The arm of a cargo drone needs its tube, 400 a year. The motor's axis crosses the arm 930 mm from the tube's inner end and lifts with up to 560 N.

A plug is bonded 80 mm deep into the inner end, and the motor's clamp holds the tube from 802 to 860 mm. Both will be made to suit your diameter. A locking sleeve covers the first 6 mm and must slide 55 mm outward when the arm folds; the head of one of the plug's M5 screws, 9.5 mm across, is to stop it there.

One M5 screw in the clamp, 830 mm along, sets the pod's lean of 3° about the arm. Half the pods are mounted upside down and lean the other way, and nobody must be able to fit a tube so that the lean is reversed. Two 8 mm wires and a 4 mm cable run inside. Rain and dew are normal.

Bending is greatest where the plug ends: 560 N x 850 mm = 476 N m. A stock tube of 6061-T6, 50.8 x 2 mm, sees 132 MPa there, about half its yield strength. With 38.1 x 2 mm it would be 245 MPa, which leaves nothing. So I saw the larger one to 860 mm and drill it.

The first plug screw sits at 65.75 mm: 6 mm of cover, 55 mm of travel and half a screw head. The second is on the opposite side, 6 mm further out. The stagger means the tube fits its plug one way up only. Both holes lie at the sides, where thrust bends the tube least.

At 830 mm there are two holes, one on each side, each 3° below the middle. An upright pod uses one and an inverted pod the other, so a single tube serves all arms. All holes are 5.2 mm and go through one wall.

The model, in CadQuery:

```python
"""Arm tube."""

import math
import cadquery as cq


def polar(r, angle):
    return r * math.cos(math.radians(angle)), r * math.sin(math.radians(angle))


MOTOR_R = 1500
CANT = 3  # each pod leans about its arm, for yaw
CORNER_R = 490
FACE_X = 45
ARM_D, ARM_WALL = 50.8, 2
FITTING_L = 35
SLEEVE_LIP = 6
SLEEVE_TRAVEL = 55
PLUG_SCREW_X = SLEEVE_LIP + SLEEVE_TRAVEL + 4.75  # from the tube's end; this screw's head stops the open sleeve
PLUG_SCREWS = [(PLUG_SCREW_X, -1), (PLUG_SCREW_X + 6, 1)]  # place and side: staggered, so that the tube fits one way up only and the pod's cant can't be reversed
TUBE_R = CORNER_R + FACE_X + FITTING_L
TUBE_SEAT = -70
KEY_SCREW_X = -100
ARM_L = MOTOR_R + TUBE_SEAT - TUBE_R


def tube(d, wall, length, bores=()):
    """A tube from x = 0, with cross holes through one wall: place, angle from +y, and diameter."""
    part = cq.Workplane("YZ").circle(d / 2).circle(d / 2 - wall).extrude(length)
    for x, angle, hole in bores:
        plane = cq.Plane(origin=(x, 0, 0), xDir=(1, 0, 0), normal=(0, *polar(1, angle)))
        part = part.cut(cq.Workplane(plane).circle(hole / 2).extrude(d))
    return part


KEY_AT = ARM_L + KEY_SCREW_X - TUBE_SEAT  # one hole sets an upright pod's cant, the other an inverted pod's
ARM_TUBE = (ARM_D, ARM_WALL, ARM_L, [(x, 90 - 90 * side, 5.2) for x, side in PLUG_SCREWS] + [(KEY_AT, -CANT, 5.2), (KEY_AT, 180 + CANT, 5.2)])

result = tube(*ARM_TUBE)
```
